This shaft connects a wheel fork to its steering motor. With heights from the ground, the fork's crown is a 16 mm steel tube, bent to a 54 mm centre-line radius with its top at 355 mm; the shaft joins it for good. Two bearings, 20 × 32 × 7, have their outer end faces at 378 and 459 mm. A slotted M20 × 1 locknut, 8 mm high, sits on the upper one, and a spacer keeps the inner rings apart.

From 469 mm up there is a coupling hub, 11 mm long with a 14 mm bore and set screws. The motor gives up to 18 N m, and the tyre can be pushed with 420 N at the ground. Two shafts a year, used in wet fields.

Bending is worst at the lower bearing: 420 × 0.3815 = 160 N m. On a solid 20 mm shaft that is 32 × 160,000/(π × 20³) = 204 MPa. S355 holds that, and it welds to the fork without fuss.

The shaft is turned from bar. A 30 mm boss at the foot gives the weld its length. A saddle milled into it follows the crown's bend, so there is no gap to fill. A 23.5 mm shoulder carries the lower inner ring.

The lower seat is 20.01 mm, a press fit. The upper one is 19.98 mm, so its ring slides down onto the spacer. Between them the shaft is relieved to 19.6 mm, which lets the lower ring and spacer pass easily.

Above the thread a 13.96 mm stub ends level with its coupling hub. A milled flat takes one set screw. Everything from the shoulder's upper face to the stub's end is masked when shaft and fork are powder-coated: even 0.06 mm of powder adds 0.12 mm to the stub's diameter, and it has only 0.04 mm of play in its hub.

The model, in FreeCAD:

```python
"""Steerer."""

import math

import FreeCAD as App
import Part
from FreeCAD import Vector

LEAD_IN = 0.5
RUN = 0.04
GEAR_CLAMP = (505, 523)
HEAD_TUBE = (378, 459)
B6804 = (20, 32, 7, 23.8)
LOWER_SEAT, UPPER_SEAT = B6804[0] + 0.01, B6804[0] - 0.02  # the lower ring is pressed on, k5; the upper one slides down onto the spacer
STEERER_BOSS, STEERER_FOOT, STEERER_SHOULDER, STEERER_WAIST = 30, 350, 23.5, 19.6
COUPLING_HUB = 11
COUPLING_GAP = 13
COUPLING_TOP = GEAR_CLAMP[0] - 1
COUPLING = (COUPLING_TOP - 2 * COUPLING_HUB - COUPLING_GAP, COUPLING_TOP)
STUB_BORE = 14  # in the coupling
STEERER_THREAD, STEERER_RELIEF = (HEAD_TUBE[1] + 2, COUPLING[0] - 1), 18.4  # M20 x 1
STUB_D, STUB_FLAT, STUB_TOP = STUB_BORE - RUN, 6, COUPLING[0] + COUPLING_HUB  # each shaft ends with its hub, clear of the spider
CENTRE_HOLE = 3  # deep, 60 degrees
TAIL_R = 155
FORK_D = 16
FORK_R = 54
FORK_L = 192
CROWN_Z = TAIL_R + FORK_L  # the fork is upright: the tyre stands on the steering axis, and no push on it turns the servo
Y, Z = Vector(0, 1, 0), Vector(0, 0, 1)


def turned(points):
    """A profile of (radius, z) revolved about z."""
    outline = Part.makePolygon([Vector(r, 0, z) for r, z in points + points[:1]])
    return Part.Face(outline).revolve(Vector(0, 0, 0), Z, 360)


STEERER_PROFILE = [  # (radius, z) from the top: stub, thread, its relief, upper seat, waist, lower seat, shoulder, boss
    (STUB_D / 2 - LEAD_IN, STUB_TOP), (STUB_D / 2, STUB_TOP - LEAD_IN), (STUB_D / 2, STEERER_THREAD[1]),
    (STEERER_RELIEF / 2, STEERER_THREAD[1]), (UPPER_SEAT / 2, STEERER_THREAD[1] - 0.8), (UPPER_SEAT / 2, STEERER_THREAD[0]),
    (STEERER_RELIEF / 2, STEERER_THREAD[0]), (STEERER_RELIEF / 2, HEAD_TUBE[1]), (UPPER_SEAT / 2, HEAD_TUBE[1]),
    (UPPER_SEAT / 2, HEAD_TUBE[1] - B6804[2] - 1), (STEERER_WAIST / 2, HEAD_TUBE[1] - B6804[2] - 2),
    (STEERER_WAIST / 2, HEAD_TUBE[0] + B6804[2] + 2), (LOWER_SEAT / 2, HEAD_TUBE[0] + B6804[2] + 1), (LOWER_SEAT / 2, HEAD_TUBE[0]),
    (STEERER_SHOULDER / 2, HEAD_TUBE[0]), (STEERER_SHOULDER / 2, HEAD_TUBE[0] - 2), (STEERER_BOSS / 2 - LEAD_IN, HEAD_TUBE[0] - 2),
    (STEERER_BOSS / 2, HEAD_TUBE[0] - 2 - LEAD_IN), (STEERER_BOSS / 2, STEERER_FOOT)]

steerer = turned([(0, STUB_TOP - CENTRE_HOLE), (CENTRE_HOLE * math.tan(math.radians(30)), STUB_TOP), *STEERER_PROFILE, (0, STEERER_FOOT)])
saddle = Part.makeTorus(FORK_R, FORK_D / 2, Vector(0, 0, CROWN_Z - FORK_R), Y)
steerer = steerer.cut(saddle)  # saddle, which follows the bend of the fork's crown
flat = Part.makeBox(STUB_D, STUB_D - STUB_FLAT, STUB_TOP - COUPLING[0] - 2, Vector(-STUB_D / 2, -STUB_D, COUPLING[0] + 2))
steerer = steerer.cut(flat)  # flat for the coupling's set screw

result = steerer.removeSplitter()
Part.show(result)
```
